On a welded carriage, blocks with guide rollers are screwed to the side walls. Welding leaves those walls a little out of place, yet the rollers should run with about 0.1 mm of play. This part fills the gap between block and wall. On each carriage four blocks sit on the inner faces of the walls and two on the outer face of one wall. On that wall the inner shims set how deep the drive's pinion sits in the track's rack, the outer ones the side rollers' play; the other wall's blocks have no side roller.

Each block's mounting face is 110 x 44 mm. Two M8 screws pass through it at mid-height, 43 mm either side of its middle, and clamp with about 16 kN each. The nominal gap is 3 mm; the fitter measures the real one and picks a thickness to suit. In hard braking a roller pulls with 5 kN and tries to tilt its block, so the block must be backed right out to its edges. As drawn, the wall ends 16 mm under the screws, 6 mm short of the block's lower edge. The part must not settle under the screws or rust in a dusty hall. It must stay in place while the block is being lifted in. 216 a year.

Thickness is the whole function, so I start from sheet, which is even in thickness, and leave it unpainted. Galvanised DX51D keeps rust off without a coat that would creep under the screws.

The plate covers the block's whole face, 110 x 44 mm. A smaller one would let the block tilt over its edge when the roller pulls. Its lowest 6 mm hang below the wall and carry nothing. Over the other 110 x 38 mm, less the holes, the two screws press with only 32,000 / 4,050 = 8 MPa. But the block is then not backed to its lower edge, the one that the roller's pull tilts it over, and no shim can mend that. At each block the wall must reach 6 mm lower, which still leaves it 4 mm above the rail.

I use closed 9 mm holes, 86 mm apart. Open slots would let a shim be slid out with the screws merely loosened, but it could also drop out while the block is lifted in. The nominal thickness is 3 mm. Other thicknesses are laser-cut to the same outline, so the fitter has a set to choose from. Near 3 mm, though, galvanised sheet comes only in steps of about 0.5 mm, too coarse for 0.1 mm of play. So the set also needs a 2.5 mm plate and stainless shims of 0.1, 0.2 and 0.2 mm to the same outline, which the fitter stacks with a plate and measures together. The corners have a 2 mm radius.

CAD program (build123d, mm):

```python
"""Guide shim. Chosen at assembly: on the wall with side rollers the inner ones set the pinion's depth in the rack, the outer ones the side rollers' play."""

from build123d import *

CLEAR = {4: 4.5, 5: 5.5, 6: 6.6, 8: 9, 10: 11, 12: 14, 16: 18, 24: 26}
GUIDE_L = 110
GUIDE_H = 44
GUIDE_BOLTS = (-43, 43)
SHIM_T = 3
length = GUIDE_L
width = GUIDE_H
t = SHIM_T
corner = 2
d = CLEAR[8]
holes = [(x, 0) for x in GUIDE_BOLTS]

with BuildPart() as p:
    with BuildSketch():
        RectangleRounded(length, width, corner)
    extrude(amount=t)
    if holes:
        with Locations(*holes):
            Hole(d / 2)

result = p.part
```
